This panel fills the cover that protects a dressing mirror, and carries the pull by which the cover is opened.

- It lies in a wooden rim, in a rebate open to the back: 158 mm wide, 239.2 mm high and 4 mm deep, with 6 mm radii at the top corners and square lower corners. The back should be flush.
- The rim's front lip overlaps the rebate by 4 mm all round and takes the glue.
- The pull stands on the front, 23 mm above the panel's centre on its middle line. It has a flat base 16 mm wide and a 4 mm wooden peg.
- Opening force on the pull: up to 5 N, straight out.
- The panel must not push the rim's glued corners apart at 30 to 70% humidity.
- The front matches red-brown lacquered wood.
- 200 are needed each year.

Movement decides the material. A solid board 158 mm wide that swells by 1% grows 1.6 mm and would force the rim's corners open. Veneered plywood hardly moves, and takes the same stain and lacquer as solid wood.

Stock 4 mm plywood fills the rebate flush. I rout the outline to 157.2 x 238.4 mm, which leaves 0.4 mm all round, so the panel never holds a mitre open during gluing. The top corners keep the rebate's 6 mm radius. About 3.6 mm of the front edge is left under the rim's lip for glue.

The hole for the peg is 4.1 mm across and goes right through, so the peg is glued over the full thickness. Even without the glue under the pull, 5 N on that 50 mm² is 0.1 MPa.

The model, in OpenSCAD:

```openscad
// Cover panel.

$fn = 96;

EDGE_ROOM = 0.4;  // round the panel, so that it never holds a mitre open
PLY = 4;  // the panel's thickness
FRAME = [211, 292];
MEMBER = 18;
GAP = 0.5;
TOP_GAP = 0.8;
COVER = [FRAME[0] - 2 * (MEMBER + GAP), FRAME[1] - 2 * MEMBER - TOP_GAP];
PANEL_INSET = 8;  // rebate for the cover's panel
PANEL_R = 6;
PULL_RISE = 23;
PEG_HOLE = 4.1;
eps = 0.01;

// An outline set in from size, with round top corners.
module arched(size, inset, radius) {
    w = size[0] - 2 * inset;
    h = size[1] - 2 * inset;
    hull() {
        translate([-w / 2, -h / 2])
            square([w, h - radius]);
        for (side = [-1, 1])
            translate([side * (w / 2 - radius), h / 2 - radius])
                circle(r = radius);
    }
}

module panel() {
    difference() {
        linear_extrude(height = PLY)
            arched(COVER, PANEL_INSET + EDGE_ROOM, PANEL_R);
        translate([0, PULL_RISE, -eps])
            cylinder(d = PEG_HOLE, h = PLY + 2 * eps);
    }
}

panel();
```
